A plotter's pen platform is kept from tilting by three parallel axles that slide in two guides on a hanging core. This part is one guide.

- Datum: the core's central axle, a cross axle 4.7 mm over its tips with arms 1.8 mm thick and a round core of 3 mm, made of acetal. The guide must sit on it without turning or slipping.
- Three sliding axles of the same section and material run parallel to it, 8 mm from its centre and 120 degrees apart. One arm of the central cross points at one of them.
- Sliding: 41 mm of stroke, about 5 mm/s, dry.
- The other guide sits 24 mm along the axle. Neighbours on the axle leave 8 mm of length for the upper guide. The lower one is the last on the axle, flush with its end, with nothing below it.
- Room: 30 mm round the datum.
- Load: one leg can push 25 N at 32 mm from the centre line. Shared over 24 mm, that is 33 N sideways, at worst on one axle.
- Two a year, indoors.

Two guides a year pay for no tooling, so this is a sintered PA12 star, lying flat in the powder for round holes. PA12 also slides dry against the axles.

Three arms 7.4 mm wide carry the sliding holes at 8 mm radius. The bores are 4.9 mm, 0.2 mm over the axles, which leaves room for the scatter of printed sizes. The cost is play: over the 30 mm between the outer ends of both guides' bores, the axles can tilt by 0.4 degrees.

The central cross hole is drawn 0.08 mm tighter than its axle, to hold by that press. Sintered sizes scatter by 0.1 mm or more, so a guide can come out loose, and the lower one could then slip off the axle's end. Each guide is therefore tried on its axle: one that goes on without a firm push is printed again with a cross hole 0.1 mm tighter. The star is 7.8 mm thick, just under the 8 mm free. A shallow recess at each mouth leaves 6.2 mm of bearing length.

Beside a hole some 17 mm² of material remain, so 33 N along the arm makes only 2 N/mm². Across the arm it bends the wall beside the hole. If that wall bears it alone, the worst place is 1.3 mm inward of the hole's middle, where the wall is 1.6 mm thick and 6.2 mm long: 33 × 1.3 / (6.2 × 1.6² / 6) = 16 N/mm², about a third of the 45 N/mm² at which PA12 fails.

The model, in FreeCAD:

```python
"""Guide star."""

import math
import FreeCAD as App
import Part
from FreeCAD import Vector

U = 8  # one stud, the pitch of all holes
BEAM_W, BEAM_T = 7.4, 7.8
HOLE, LAND, RECESS = 4.9, 6.2, 6.2  # a sliding hole: bore, length of the bore, recess at each mouth
AXLE, AXLE_ARM, AXLE_CORE = 4.7, 1.8, 3  # the cross axle: over its tips, thickness of its arms, round core
PRINTED_GRIP = 0.08
ARMS = (0, 120, 240)
X = Vector(1, 0, 0)
Z = Vector(0, 0, 1)


def turned(angle, *points):
    """The points, turned about z."""
    rotation = App.Rotation(Z, angle)
    return [rotation.multVec(Vector(x, y, 0)) for x, y in points]


def pin_bore():
    """A sliding hole with both recesses, about z."""
    bore = Part.makeCylinder(HOLE / 2, LAND, Vector(0, 0, -LAND / 2))
    depth = (U - LAND) / 2
    upper = Part.makeCylinder(RECESS / 2, depth, Vector(0, 0, LAND / 2))
    lower = Part.makeCylinder(RECESS / 2, depth, Vector(0, 0, -U / 2))
    return bore.multiFuse([upper, lower])


def cross(less=0.0):
    """The section of the cross axle, made smaller by less."""
    half = (AXLE_ARM - less) / 2
    tip = (AXLE - less) / 2
    core = (AXLE_CORE - less) / 2
    outer = math.sqrt(tip**2 - half**2)
    inner = math.sqrt(core**2 - half**2)
    diagonal = core * math.sqrt(0.5)
    edges = []
    for angle in (0, 90, 180, 270):
        a, b, c, d, e, f, g = turned(
            angle,
            (inner, -half), (outer, -half), (tip, 0), (outer, half),
            (inner, half), (diagonal, diagonal), (half, inner),
        )
        edges += [
            Part.LineSegment(a, b).toShape(),
            Part.Arc(b, c, d).toShape(),
            Part.LineSegment(d, e).toShape(),
            Part.Arc(e, f, g).toShape(),
        ]
    return Part.Face(Part.Wire(edges))


def axle_bore(length=U, grip=PRINTED_GRIP):
    """A cross hole about z."""
    section = cross(grip).translated(Z * (-length / 2))
    return section.extrude(Z * length)


def star_points():
    return [App.Rotation(Z, angle).multVec(X * U) for angle in ARMS]


def star_blank():
    half = BEAM_W / 2
    corner = half / math.tan(math.radians(60))  # where the sides of two arms meet
    edges = []
    for angle in ARMS:
        a, b, c, d, e = turned(
            angle, (corner, -half), (U, -half), (U + half, 0), (U, half), (corner, half)
        )
        edges += [
            Part.LineSegment(a, b).toShape(),
            Part.Arc(b, c, d).toShape(),
            Part.LineSegment(d, e).toShape(),
        ]
    outline = Part.Face(Part.Wire(edges)).translated(Z * (-BEAM_T / 2))
    return outline.extrude(Z * BEAM_T)


def make_star():
    """A beam with three arms round a cross hole."""
    star = star_blank().cut(axle_bore())
    bore = pin_bore()
    for point in star_points():
        star = star.cut(bore.translated(point))
    return star


result = make_star()
Part.show(result)
```
